A clear cover is needed over a service opening in the aluminium deck of a remote-controlled carrier. A radio receiver stands right below it, and water jets spray back on it.

- The opening is 310 × 180 mm with 6 mm corners.
- A sponge frame, 3 mm thick when free, seals on the deck round the opening and needs a land of 20 mm. It should be squeezed to 2 mm.
- Eight fixed posts, 7.95 mm thick, rise 10 mm above the deck. From the opening's centre they stand at (±115, ±100), (0, ±100) and (±165, 0) mm.
- M5 screws with 11.8 mm collars tighten down on the posts' tops.
- Rows of deck screws with 13.4 mm heads run 194 mm either side of the centre and must stay free.
- Temperature may differ by 40 °C from that at assembly.
- It must pass radio signals and not shatter when a tool falls on it.
- Yearly need: five.

Radio rules out metal, and a falling tool rules out glass and acrylic. That leaves polycarbonate sheet, cut and drilled on a mill because five panes a year don't pay for a mould.

The pane is 350 × 220 mm, the opening plus a 20 mm land all round, and stays 12 mm short of the deck screws' heads. It is 8 mm thick: with the sponge at 2 mm, its top is flush with the posts.

The screws therefore tighten on the posts and not on the plastic, which would creep and crack under a clamped head. The sponge presses the pane up against the collars.

The holes are 9 mm, which leaves 0.5 mm round each post. The farthest post lies 165 mm out, and over 40 °C the plastic grows there by 165 × 65 × 10⁻⁶ × 40 = 0.43 mm. Centred, the collars overlap the holes by 1.4 mm all round.

The part in OpenSCAD (millimetres):

```openscad
// Window.

$fn = 96;

PANEL_R = 3;
WINDOW_W = 350;
WINDOW_L = 220;
WINDOW_T = 8;
WINDOW_LAP = 20;
WINDOW_SCREWS = concat(
    [for (x = [-115, 0, 115], y = both((WINDOW_L - WINDOW_LAP) / 2)) [x, y]],
    [for (x = both((WINDOW_W - WINDOW_LAP) / 2)) [x, 0]]
);
WINDOW_HOLE = 9;  // room for the pane to grow

function both(size, centre = 0) = [centre + size, centre - size];

module rounded_rectangle(w, l, r) {
    offset(r = r)
        square([w - 2 * r, l - 2 * r], center = true);
}

// Round holes at the given places.
module holes(places, d) {
    for (p = places)
        translate(p)
            circle(d = d);
}

linear_extrude(height = WINDOW_T)
    difference() {
        rounded_rectangle(WINDOW_W, WINDOW_L, PANEL_R);
        holes(WINDOW_SCREWS, WINDOW_HOLE);
    }
```
